A controller's thin printed membrane, 273 × 100 mm, needs a stiff backing that also frames the display's red filter. Places are from the middle of the controller's face, right and up. The filter is 217 × 28 mm with 3 mm corners and 2.5 mm thick, centred at (-13, 25). Five key switches reach forward at 6.5 mm below the middle, at -15, 11.5, 34.5, 59.5 and 82 mm. A rocker switch at (111, 11) has a body for a 22 × 33 mm cut-out, and its sprung catches, 34.2 mm over all, must pass through and grip the chassis behind. That chassis front is 266 × 102.5 mm; with the cover round it, the case measures 275 × 104 mm. Fingers press the keys; the room is clean and dry. 200 a year.

The membrane shows every step beneath it, so the backing must be flat and level with the filter. I cut it from 2.5 mm 6061-T6 sheet, the filter's own thickness, by laser, and have it anodised black. It needs no bends. At 275 × 102 mm it covers the front of the case, but for 1 mm above and below, and supports the membrane to its edges.

The display opening is 217.4 × 28.4 mm, which leaves the filter 0.2 mm all round. Five 14 mm holes give the key switches room to reach the membrane. The rocker's opening is 22 × 35 mm: as wide as the body's cut-out, but 2 mm higher, so the catches slip through and open behind the chassis. Between this opening and the display's, 4.3 mm of metal remains.

Screw heads would show through the membrane. Five 3 mm holes near the upper and lower edges therefore take pressed-in M3 studs that point backward, and nuts inside the chassis hold the plate. The hole above the display opening is at (-68, 45), which leaves 5.8 mm below it and 6 mm above. An M3 clinch stud needs about 5.6 mm: 1 mm lower, the hole would have only 4.8 mm to the opening, and pressing the stud in could bulge the edge toward the filter. I have asked the chassis's designer to move the mating hole up 1 mm, from (-68, 44) to (-68, 45). This must be agreed before the plate is made, as the stud would not enter the old hole.

The part in FreeCAD (millimetres):

```python
"""Bezel. Backs the membrane and frames the display filter"""

import FreeCAD as App
import Part
from FreeCAD import Vector

DISPLAY, DISPLAY_AT = (215, 26, 3), (-13, 25)
KEY_Y = -6.5
KEY_X = (-15, 11.5, 34.5, 59.5, 82)
ROCKER_AT = (111, 11)
ROCKER_CUTOUT = (22, 33)
CASE = (275, 104, 240)
FRONT_PLATE_T = 2.5
BEZEL_STUD_AT = [(-122, -40), (0, -40), (122, -40), (122, 43), (-68, 45)]  # each at least 5.6 from any edge, for M3 clinch studs
KEY_HOLES = (14, 10)


def holes(places, d):
    return [Part.makeCylinder(d / 2, FRONT_PLATE_T, Vector(x, y, -FRONT_PLATE_T)) for x, y in places]


def plate(at, width, height):
    """A block as thick as the front plate, centred on at, with its top at z = 0."""
    corner = Vector(at[0] - width / 2, at[1] - height / 2, -FRONT_PLATE_T)
    return Part.makeBox(width, height, FRONT_PLATE_T, corner)


def rounded_plate(at, width, height, radius):
    block = plate(at, width, height)
    upright = [e for e in block.Edges if e.BoundBox.ZLength > FRONT_PLATE_T / 2]
    return block.makeFillet(radius, upright)


def face_openings(lap, slack):
    """The display window, narrower by lap all round, and the rocker's cut-out, higher by slack where its catches only pass."""
    return [
        rounded_plate(DISPLAY_AT, DISPLAY[0] - 2 * lap, DISPLAY[1] - 2 * lap, DISPLAY[2]),
        rounded_plate(ROCKER_AT, ROCKER_CUTOUT[0], ROCKER_CUTOUT[1] + slack, 2),
    ]


part = plate((0, 0), CASE[0], CASE[1] - 2)
part = part.cut(face_openings(-1.2, 2))
part = part.cut(holes([(x, KEY_Y) for x in KEY_X], KEY_HOLES[0]))
part = part.cut(holes(BEZEL_STUD_AT, 3))

result = part
Part.show(result)
```
